Two of these cross members join the deck of an underwater vehicle to its pressure tube, 160 mm in diameter and wrapped in 2 mm rubber that should be squeezed by a fifth. From the tube's axis (sideways, up), the mating lower half has M6 threads 13 mm deep at (±95, 0). The deck lies at height 95; studs and screws come through it with 11 mm of M6 thread at ±74, ±137, ±160, ±190 and ±229. A 6 mm lead runs along the tube at (±40, 88). A lifting rail outboard puts 155 N upward on each end, at 242. Salt water; 200 a year.

It has to clamp a round tube and reach far enough sideways to carry everything above. One profile routed from 15 mm 6061 plate does both; it is then stood up for the holes in its top edge and hard anodised.

The saddle's radius is 81.6, which leaves 1.6 mm for the 2 mm rubber. The clamp screws enter from the top, down 11 mm bores, to a seat 39 above the joint. An M6 x 50 screw then has 11 mm of thread below, and no long special screw is needed.

The arms reach out to 238 and are 19 to 22 deep, enough for the studs' 13 mm threads with their drill points. The rail's 155 N, 82 mm beyond the stud hole at 160, gives about 17 MPa there. A 45 mm radius leads each arm into the saddle. Two notches in the top edge, 17 wide and 11 deep, pass the lead under the deck.

The model, in CadQuery:

```python
"""Upper frame."""

import cadquery as cq

SIDES = (1, -1)
PITCH = {3: 0.5, 4: 0.7, 5: 0.8, 6: 1, 8: 1.25, 10: 1.5, 16: 2}
TAP_DRILL = {3: 2.5, 4: 3.3, 5: 4.2, 6: 5, 8: 6.8, 10: 8.5, 16: 14}
CLEARANCE = {3: 3.4, 4: 4.5, 5: 5.5, 6: 6.6, 8: 9}
COUNTERBORE = {3: 6, 4: 8, 6: 11}
DRILL_POINT = 0.182  # length of a 140 degree point over its diameter


def both_ends(half):
    """An upright outline from its right half."""
    return [*half, *((-p[0], *p[1:]) for p in reversed(half))]


HOUSING_Z = 140
DECK_Z = 235
FLOAT_SCREW_Y = 160
STRAP_SCREWS_Y = (-137, -74, 74, 137)
BRACKET_POST_Y = 190
BRACKET_LEG_Y = 229
FRAME_T = 15
SADDLE_R = 81.6
CLAMP_Y = 95
WAIST = 108
CLAMP_GRIP = 39
FRAME_TOP = DECK_Z - HOUSING_Z
UPPER_FRAME = both_ends([(WAIST, 0), (WAIST, FRAME_TOP - 22, 45), (238, FRAME_TOP - 19, 8), (238, FRAME_TOP), (49, FRAME_TOP), (49, FRAME_TOP - 11, 7), (32, FRAME_TOP - 11, 7), (32, FRAME_TOP)])
POSTS_Y = [*STRAP_SCREWS_Y, *(k * y for y in (FLOAT_SCREW_Y, BRACKET_POST_Y, BRACKET_LEG_Y) for k in SIDES)]


def tapped(m, depth):
    """A blind tapped hole down from the origin, its thread at the major diameter, with its drill point."""
    r = TAP_DRILL[m] / 2
    end = depth + 3 * PITCH[m]
    return (
        cq.Workplane("XZ")
        .polyline([(0, 0), (m / 2, 0), (m / 2, -depth), (r, -depth), (r, -end), (0, -end - DRILL_POINT * 2 * r)])
        .close()
        .revolve(360, (0, 0, 0), (0, 1, 0))
        .val()
    )


frame = cq.Workplane("YZ").polyline([p[:2] for p in UPPER_FRAME]).close().extrude(FRAME_T / 2, both=True)
for y, z, radius in (p for p in UPPER_FRAME if len(p) == 3):
    frame = frame.edges(cq.selectors.NearestToPointSelector((0, y, z))).fillet(radius)

# A round seat about the origin
frame = frame.cut(cq.Workplane("YZ").circle(SADDLE_R).extrude(FRAME_T, both=True))

top = cq.Workplane("XY", origin=(0, 0, FRAME_TOP))
post_hole = tapped(6, 13)
post_holes = top.pushPoints([(0, y) for y in sorted(POSTS_Y)]).eachpoint(lambda loc: post_hole.moved(loc))

result = (
    frame.cut(post_holes)
    .copyWorkplane(top)
    .pushPoints([(0, k * CLAMP_Y) for k in SIDES])
    .cboreHole(CLEARANCE[6], COUNTERBORE[6], FRAME_TOP - CLAMP_GRIP)
)
```
